Fixed upright of a folding three-legged stool. Heights are from its lower end.
- Inside: a sliding post, 21.3 mm outside, whose end lies between 52 and 160 mm. An M8 cross bolt at 265 mm locks it. The bolt's neck is 10 mm square and must not turn.
- Outside: a fixed collar, 25 mm bore, covers 217 to 237 mm and takes the sitter's weight to the legs.
- Below it slides a second collar, 25.5 mm bore and 29 mm long over its flared ends. Its middle travels from 24 to 131 mm and needs a positive stop at each end. An M6 hand screw in it presses on the tube with up to 2.5 kN.
- Load: 900 N, 100 mm off the axis. The sliding collar then pulls sideways with about 380 N.
- The post may fall freely when unbolted, and must not drop through.
- Bright, for damp rooms. 50,000 a year.

Cold-drawn tube in S355, 25 × 1.6 mm, gives a 21.8 mm bore and 0.5 mm of play on the post. It is 272 mm long, so 7 mm remains above the bolt's axis. The sitter bends it most where the post ends: 380 N × 136 mm on 647 mm³, or 80 MPa.

The bolt passes a round 8.5 mm hole in one wall and a broached 10.3 mm square in the other, which keys its neck.

A bead 1 mm proud starts at 237 mm and sits on the fixed collar, so the weight does not hang on welds alone. A dimple 2 mm proud at 146 mm catches the sliding collar's upper flare. Both are pressed outward, which leaves the bore clear, and are formed once the fixed collar is in place, since from either end one of them would have to pass through it.

A 4 mm cross hole near the bottom takes a spring pin, which stops the sliding collar and a falling post. The tube is polished and chromed.

CAD program (OpenSCAD, mm):

```openscad
/* Outer tube. */

$fn = 96;
eps = 0.01;

TUBE_D = 25;
TUBE_L = 272;
TUBE_WALL = 1.6;
TUBE_BELOW = 24;  // from the lower pivots to the tube's end
BEAD_H = 1;  // bulged out of the tube, down on the upper collar
BEAD_W = 5;
DIMPLE_R = 3.5;  // pressed out of the tube's back, to end the fold
DIMPLE_H = 2;
DIMPLE_WALL = 1.2;
BOLT_DOWN = 7;  // from the tube's top
BOLT_HOLE = 8.5;  // clears M8
BOLT_ANGLE = -48;
NECK_R = 1.5;
NECK_HOLE = 10.3;
LEG_SPAN = 265;
BRACE_SPAN = 170;
SPREAD = asin(BRACE_SPAN / LEG_SPAN);  // of a leg from the upright, with level braces
FOLD = 107;  // travel of the lower collar; the legs close to 7.5 degrees, and it ends 1.3 short of the dead point, more than the play of the rivets
COLLAR_T = 2;
UPPER_H = 20;
LOWER_H = 22;
SLEEVE_BORE = TUBE_D + 0.5;
SLEEVE_D = SLEEVE_BORE + 2 * COLLAR_T;  // the lower segments are welded round it
FLARE = 45;  // its ends are flared over them, and lead it along the tube
FLARE_R = 1;
LIP_L = 2;
FOOT_AT = 291;  // on the leg
FOOT_TILT = 8;  // turned toward the floor
SOLE_R = 49;
SOLE_OFF = 14;
STOP_D = 4;
STOP_ANGLE = 110;  // of pin and dimple, beside the sleeve's seam
UPPER_Z = FOOT_AT * cos(SPREAD) - SOLE_OFF * sin(SPREAD - FOOT_TILT) + SOLE_R;
LOWER_Z = UPPER_Z - LEG_SPAN * cos(SPREAD);
TUBE_Z = LOWER_Z - TUBE_BELOW;
MOUTH_R = FLARE_R + COLLAR_T;  // inside the sleeve's flare
STOP_Z = LOWER_Z - LOWER_H / 2 - MOUTH_R * sin(FLARE) - LIP_L * cos(FLARE) - STOP_D / 2;
DIMPLE_AT = TUBE_D / 2 + DIMPLE_H - DIMPLE_R;  // its centre, from the column's axis
DIMPLE_Z = LOWER_Z + FOLD + LOWER_H / 2
    + sqrt(pow(DIMPLE_R + MOUTH_R, 2) - pow(SLEEVE_D / 2 + FLARE_R - DIMPLE_AT, 2));
BOLT_Z = TUBE_Z + TUBE_L - BOLT_DOWN;

bead = UPPER_Z + UPPER_H / 2 - TUBE_Z;
bead_r = (pow(BEAD_W / 2, 2) + pow(BEAD_H, 2)) / (2 * BEAD_H);  // of the bulge's arc


// Places children at radius r, with their z facing away from the column.
module radial(angle, r, z) {
    rotate([0, 0, angle])
        translate([r, 0, z])
            rotate([0, 90, 0])
                children();
}

// The holes for bolt, neck and stop pin; the wing nut lies on +x.
module holes() {
    radial(0, 0, BOLT_Z - TUBE_Z)
        cylinder(d = BOLT_HOLE, h = 2 * TUBE_D, center = true);
    radial(180, 0, BOLT_Z - TUBE_Z)
        linear_extrude(TUBE_D)
            offset(r = NECK_R)
                offset(delta = -NECK_R)
                    square(NECK_HOLE, center = true);
    radial(STOP_ANGLE - BOLT_ANGLE, 0, STOP_Z - TUBE_Z)
        cylinder(d = STOP_D, h = 2 * TUBE_D, center = true);
}

// A rod of radius r with the bead's bulge round it, longer than the tube by over at each end.
module beaded_rod(r, over = 0) {
    rotate_extrude() {
        translate([0, -over])
            square([r, TUBE_L + 2 * over]);
        translate([r + BEAD_H - bead_r, bead + BEAD_W / 2])
            circle(bead_r);
    }
}

module dimple_ball(r) {
    radial(STOP_ANGLE - BOLT_ANGLE, DIMPLE_AT, DIMPLE_Z - TUBE_Z)
        sphere(r);
}

difference() {
    union() {
        beaded_rod(TUBE_D / 2);
        dimple_ball(DIMPLE_R);
    }
    beaded_rod(TUBE_D / 2 - TUBE_WALL, eps);
    dimple_ball(DIMPLE_R - DIMPLE_WALL);
    holes();
}
```
